- Houses a small camera that watches the gripper of an underwater vehicle, at 300 m (3.0 MPa).
- Camera: 19 mm across, 50 mm long, goes in from the front and stands against the window.
- Window: 24 mm across, 10 mm thick, with its own 2 mm O-ring; it needs a seat behind it.
- A ring with 12 mm of M30 × 1 inner thread and a flat lip holds the window from the front.
- At the back, on the axis, a connector screws in: 7/16-20 UNF, 9 mm of thread, sealed on its face. Its wires need room to be joined.
- A band round the body carries it on the arm. It needs a zinc anode of its own: 10 mm across, with an M3 stud 4.5 mm long.
- Two a year.

All the fits lie round one axis, so the body is turned from 6061-T6, from both ends, and anodised.

It is 30 mm across, as the ring's thread asks, and 103 mm long. From the front come the 24 mm window bore, a shoulder, and a 19.2 mm room for the camera. At depth the window presses on that shoulder with about 1,370 N, or some 15 MPa, which acrylic bears. The window stands 1 mm proud, so the ring's lip clamps it and not the body.

The room is 50.5 mm deep. At 50 mm it would leave the camera no end play: one slightly over size would hold the window off its shoulder and take the load itself. A 1 mm ring of soft foam behind the camera, squeezed to about half, keeps it against the window and lets its leads through.

Behind the camera a 9.9 mm bore, 31.5 mm long, holds the wire joints and leads to the connector's thread. Round the camera at least 4.6 mm of wall remains, and the hoop stress is about 11 MPa.

The anode sits on a milled flat on the thick rear part, 20 mm from the back. There its blind hole ends 1.6 mm or so short of the bore. The hole is plugged while the body is anodised, because the stud must meet bare metal, or the zinc protects nothing.

The part in build123d (millimetres):

```python
"""Pod body."""

import math
from build123d import *

PORT = 11.11  # 7/16-20 UNF, the thread of underwater connectors and plugs
PITCH = {3: 0.5, 4: 0.7, 5: 0.8, 6: 1, 8: 1.25, 10: 2, PORT: 1.27}
TAP_DRILL = {3: 2.5, 4: 3.3, 5: 4.2, 6: 5, 8: 6.8, 10: 8, PORT: 9.9}
LEAD = -0.5  # lead-in chamfer; in an outline a negative edge is a chamfer and a positive one a radius
PORT_THREAD_L = 9
SMALL_ANODE = (10, 6, 3, 4.5)
POD_L, POD_D, POD_BEZEL, POD_WINDOW, POD_CAMERA = 107, 30, (38, 19, 3, 18), (24, 10), (19, 50)
POD_ROOM_L = POD_CAMERA[1] + 0.5  # end play, taken up by a 1 mm ring of soft foam behind the camera
POD_ANODE = (20, 13.9)
X, Y, Z = Vector(1, 0, 0), Vector(0, 1, 0), Vector(0, 0, 1)
UP_FROM, DOWN_FROM = (Align.CENTER, Align.CENTER, Align.MIN), (Align.CENTER, Align.CENTER, Align.MAX)


def at(point, out=Z, across=None):
    """A place whose z points out of the work: holes and screws go in against it."""
    out = Vector(out)
    return Location(Plane(point, across or (X if abs(out.normalized().X) < 0.9 else Y), out))


def outline(corners, plane=Plane.XY):
    """A sketch through corners (x, y) or (x, y, edge)."""
    spots, ends = [Vector(c[0], c[1]) for c in corners], []
    for k, (corner, spot) in enumerate(zip(corners, spots)):
        edge = corner[2] if len(corner) > 2 else 0
        back, on = (spots[k - 1] - spot).normalized(), (spots[(k + 1) % len(spots)] - spot).normalized()
        half = math.radians(back.get_angle(on)) / 2
        setback = edge / math.tan(half) if edge > 0 else -edge
        crest = spot + (back + on).normalized() * (edge / math.sin(half) - edge) if edge > 0 else None
        ends.append((spot + back * setback, crest, spot + on * setback))
    with BuildSketch(plane) as sketch:
        with BuildLine():
            for k, (first, crest, last) in enumerate(ends):
                if (first - ends[k - 1][2]).length > 1e-6:
                    Line(ends[k - 1][2], first)
                if crest is not None:
                    ThreePointArc(first, crest, last)
                elif (last - first).length > 1e-6:
                    Line(first, last)
        make_face()
    return sketch.sketch


def section(steps):
    """The half section of a turned piece, through (diameter, z) or (diameter, z, edge)."""
    return outline([(s[0] / 2, *s[1:]) for s in steps], Plane.XZ)


def drill(places, d, depth, point=False):
    with Locations(*places):
        Cylinder(d / 2, depth, align=DOWN_FROM, mode=Mode.SUBTRACT)
    if point:
        with Locations(*[p * Pos(0, 0, -depth) * Rot(180, 0, 0) for p in places]):
            Cone(d / 2, 0, d / 2 / math.tan(math.radians(59)), align=UP_FROM, mode=Mode.SUBTRACT)


def tap(places, m, depth, through=False):
    drill(places, m, depth)
    if not through:
        drill(places, TAP_DRILL[m], depth + 2 * PITCH[m], point=True)


def tap_for(places, anode):
    tap(places, anode[2], anode[3] + 1.1)


POD_PANE_Z = POD_L - POD_BEZEL[2] - POD_WINDOW[1]


def pod_anode(r=POD_ANODE[1]):
    return [at((0, r, POD_ANODE[0]), Y)]


pane, front, room, thread = POD_WINDOW[0], POD_L - POD_BEZEL[2] - 1, POD_CAMERA[0] + 0.2, POD_L - POD_BEZEL[1]
with BuildPart() as body:
    revolve(section([(PORT, 0), (POD_D, 0, -1), (POD_D, thread - 2), (POD_D - 1.6, thread - 2), (POD_D - 1.6, thread + 1), (POD_D, thread + 1), (POD_D, front, -0.7), (pane + 1, front),
                     (pane, front - 1.4), (pane, POD_PANE_Z), (room, POD_PANE_Z, LEAD), (room, POD_PANE_Z - POD_ROOM_L), (TAP_DRILL[PORT], POD_PANE_Z - POD_ROOM_L),
                     (TAP_DRILL[PORT], PORT_THREAD_L + 3), (PORT, PORT_THREAD_L + 3)]), Axis.Z)  # M30 x 1 for the bezel
    drill(pod_anode(POD_D / 2), SMALL_ANODE[0] + 1, POD_D / 2 - POD_ANODE[1])
    tap_for(pod_anode(), SMALL_ANODE)

result = body.part
```
